A slipping clutch protects a robot's flipper gearbox. Between its spring and its outer friction lining it needs a plate that spreads the force and turns with the hub.

All on one axis:
- the lining is a flat ring, 78 mm outside and 53.2 inside;
- the disc spring, 71 × 36 mm, stands on its outer rim and presses with 5.1 kN;
- the hub passes through with an M35 thread, and has three 4 mm pins on a 42 mm circle, which end 2 mm beyond the lining with a 0.4 mm chamfer;
- at most 2.4 mm is free between lining and spring.

The clutch slips at 100 N m, half of it through this plate. The plate must follow along the axis as the lining wears. The air is dusty and may be damp in storage, and rust would change the friction. Two a year.

A flat disc does this, laser cut from 2 mm stainless steel 304. It stays free of rust against the lining, and 2 mm fits the 2.4 available.

The outside matches the lining at 78 mm. The spring's rim presses at 71 mm, over the lining and only about 3 mm outside its mean radius, so the plate is hardly bent and can be thin.

Half of the 100 N m goes into the three pins: 50 / 0.021 / 3 = 794 N each. The pins' chamfers leave 4 × 1.6 mm of hole wall to bear on, and that is 124 MPa, about 60% of what 304 yields at. The pin holes are drilled to 4.1 mm, so the plate slides along the pins as the lining wears. The middle hole is 35.4 mm and clears the thread.

The model, in build123d:

```python
"""Pressure plate."""

import math
from build123d import *

def polar(radius, angle):
    return radius * math.cos(math.radians(angle)), radius * math.sin(math.radians(angle))


def ring_of(radius, count, start=0):
    return [polar(radius, start + 360 * k / count) for k in range(count)]


LINING = (78, 53.2, 1)
PRESSURE_T = 2
LOCK_RING = (45, 35, 3.2)
PRESSURE_PINS = ring_of(21, 3)  # the pressure plate slides on them, and turns with the hub
BLOCK_DOWEL_D = 4


def holes(points, diameter):
    """Round holes in the sketch that is being drawn."""
    with Locations(*points):
        Circle(diameter / 2, mode=Mode.SUBTRACT)


with BuildPart() as plate:
    with BuildSketch():
        Circle(LINING[0] / 2)
        holes([(0, 0)], LOCK_RING[1] + 0.4)
        holes(PRESSURE_PINS, BLOCK_DOWEL_D + 0.1)
    extrude(amount=PRESSURE_T)

result = plate.part
```
